A motor shaft has to turn an encoder shaft without any backlash, since one count is 0.011 degrees, although the two axes may lie 0.1 mm apart. The motor shaft ends in a tang 2.5 mm thick, 6.96 mm wide and 3.5 mm long; the encoder's tang is 2.0 mm thick, 4 mm wide and 3.5 mm long, and both thicknesses are held to 0.01 mm either way. The tips are 2.2 mm apart, give or take 0.4 mm, inside a bore of 14 mm. The connecting piece is to be designed for 3000 rpm and up to 90 °C. It is loaded by the drag of two small bearings and, at the motor's peak torque of 3 Nm, by the inertia of the encoder's glass disc and shaft, about 0.02 Nm. The encoder is fitted blind, from behind. Output is 10,000 a year.

Two offset shafts and no backlash point to an Oldham cross that grips its tangs. It is moulded in unfilled polyamide, which can stretch over them and slide on steel.

The slots are 2.43 and 1.93 mm wide, 0.07 mm narrower than the tangs. With 0.04 mm either way on the slots and 0.01 mm on the tangs, 0.02 to 0.12 mm of grip remains, about 0.01 mm less at 90 °C. Damp widens the slots too: at 50% humidity polyamide grows about 0.7%, up to 0.017 mm here, which would use up nearly all the grip of the loosest cross if it were measured dry from the mould. The slot widths must therefore be held on crosses conditioned at 50% humidity. Air of 80% still takes about 0.015 mm more, and if such a damp cross warms to 90 °C, the loosest has about 0.005 mm of play until the heat has dried it. There the cross as drawn misses the need: both slots must be made 0.02 mm narrower, 2.41 and 1.91 mm. The grip is then 0.04 to 0.14 mm, of which about 0.015 mm is left in the loosest cross when damp and hot.

The slots cross at right angles, each 3.5 mm deep, with a 1.4 mm web between. At 8.4 mm long, the cross leaves 0.4 mm free at each end for axial scatter.

The motor's slot is closed at its ends and 7.2 mm long. The cross can float 0.12 mm each way but stays centred, so the other slot waits in line for the encoder. That slot is open and has a 0.6 mm lead-in for fitting blind. The 0.02 Nm presses on its flanks with less than 10 MPa, which polyamide bears at 90 °C. The outside is 10 mm, with slight draft from the parting line at the web.

The part in build123d (millimetres):

```python
"""Coupling. The motor's slot is closed at its ends, which keeps the other slot in line for the encoder."""

from build123d import *

LEAD_IN = 0.3
HUB_BORE = 7
HUB_PLAY = 0.04
TANG_W, TANG_L = 2.5, 3.5
COUPLING_D, COUPLING_WEB = 10, 1.4
COUPLING_GRIP = 0.07  # on each tang, against backlash, also when the cross is hot or damp
COUPLING_FLOAT = 0.12  # each way along the motor's tang
COUPLING_LEAD_IN = 0.6
ENCODER_TANG_W = 2
COUPLING_L = 2 * TANG_L + COUPLING_WEB
UP = (Align.CENTER, Align.CENTER, Align.MIN)

motor_slot = (HUB_BORE - HUB_PLAY + 2 * COUPLING_FLOAT, TANG_W - COUPLING_GRIP)
encoder_slot = (ENCODER_TANG_W - COUPLING_GRIP, 2 * COUPLING_D)
with BuildPart() as cross:
    with Locations((0, 0, COUPLING_L / 2)):
        Cone(COUPLING_D / 2, COUPLING_D / 2 - 0.06, COUPLING_L / 2, align=UP)
    mirror(about=Plane.XY.offset(COUPLING_L / 2))
    for slot, end, lead_in in ((motor_slot, Plane.XY, LEAD_IN + 0.2), (encoder_slot, -Plane.XY.offset(COUPLING_L), COUPLING_LEAD_IN)):
        with BuildSketch(end):
            Rectangle(*slot)
        extrude(amount=TANG_L, mode=Mode.SUBTRACT)
        with BuildSketch(end):
            Rectangle(*(size + 2 * lead_in for size in slot))
        extrude(amount=lead_in, taper=45, mode=Mode.SUBTRACT)

result = cross.part
```
